A small liquid-crystal display has to be readable in the dark, lit from behind by a single side-facing lamp on the circuit board.

- Datum: centre of the viewing area, on the board's face. The display is toward −z.
- Area to light evenly: 32 x 14 mm.
- Lamp: at the +x end, its face at x 17.9.
- Space between board and glass: 2.4 mm, which also holds a reflecting film and a diffusing film of 0.1 mm each.
- Board: 1.6 mm thick, with two ø2.0 locating holes at (3, 7.2) and (16.4, 7.2). Nothing may stand out behind it.
- The glass rests on this stack and is pressed toward the board by foam.
- Glass outline: 38 x 20 mm.
- 100,000 a year.

The light must enter at one edge and leave over a whole face, so the part is a clear acrylic plate, moulded in a polished tool. Its thickness is what the films leave: 2.4 − 0.2 = 2.2 mm. It then also supports the glass.

At 35 x 16.4 mm it reaches 1.5 mm past the viewing area at each end and 1.2 mm at each side, which keeps the brighter edges out of sight. The lit end stands 0.4 mm from the lamp. The gate goes to the opposite end, where its scar does not disturb the light coming in.

White dots printed on the back, closer together further from the lamp, turn the light toward the glass and even it out. Two pegs of 1.8 mm drop into the board's holes and end 0.1 mm short of its far face. They stand along one long edge and reach 0.7 mm into the viewing area.

The part in FreeCAD (millimetres):

```python
"""Light guide. White dots printed on its back, closer with the distance from the lamp, turn the light toward the glass.

Here z = 0 is the guide's back. The reflecting film holds it 0.1 off the board's face, so it lies at z -0.1 from the brief's datum.
"""

import math

import FreeCAD as App
import Part
from FreeCAD import Vector

BOARD_T = 1.6
GUIDE = (35, 16.4, 2.2)
GUIDE_PEGS = [(3, 7.2), (16.4, 7.2)]


def slab(w, h, r, z):
    """The outline of a rounded rectangle at z."""
    x, y = w / 2 - r, h / 2 - r
    centres = [(x, y), (-x, y), (-x, -y), (x, -y)]
    arcs = [
        Part.makeCircle(r, Vector(cx, cy, z), Vector(0, 0, 1), 90 * i, 90 * (i + 1))
        for i, (cx, cy) in enumerate(centres)
    ]
    edges = []
    for i, arc in enumerate(arcs):
        edges.append(Part.makeLine(arcs[i - 1].Vertexes[-1].Point, arc.Vertexes[0].Point))
        edges.append(arc)
    return Part.Wire(edges)


def block(w, h, r, z0, z1, taper=1):
    """The outline at z0, narrowing by its draft toward z1."""
    inset = abs(z1 - z0) * math.tan(math.radians(taper))
    start = slab(w, h, r, z0)
    end = slab(w - 2 * inset, h - 2 * inset, r - inset, z1)
    return Part.makeLoft([start, end], True, True)


guide = block(*GUIDE[:2], 0.5, 0, -GUIDE[2])
pegs = [Part.makeCylinder(1.8 / 2, BOARD_T, Vector(x, y, 0)) for x, y in GUIDE_PEGS]

result = guide.fuse(pegs)
Part.show(result)
```
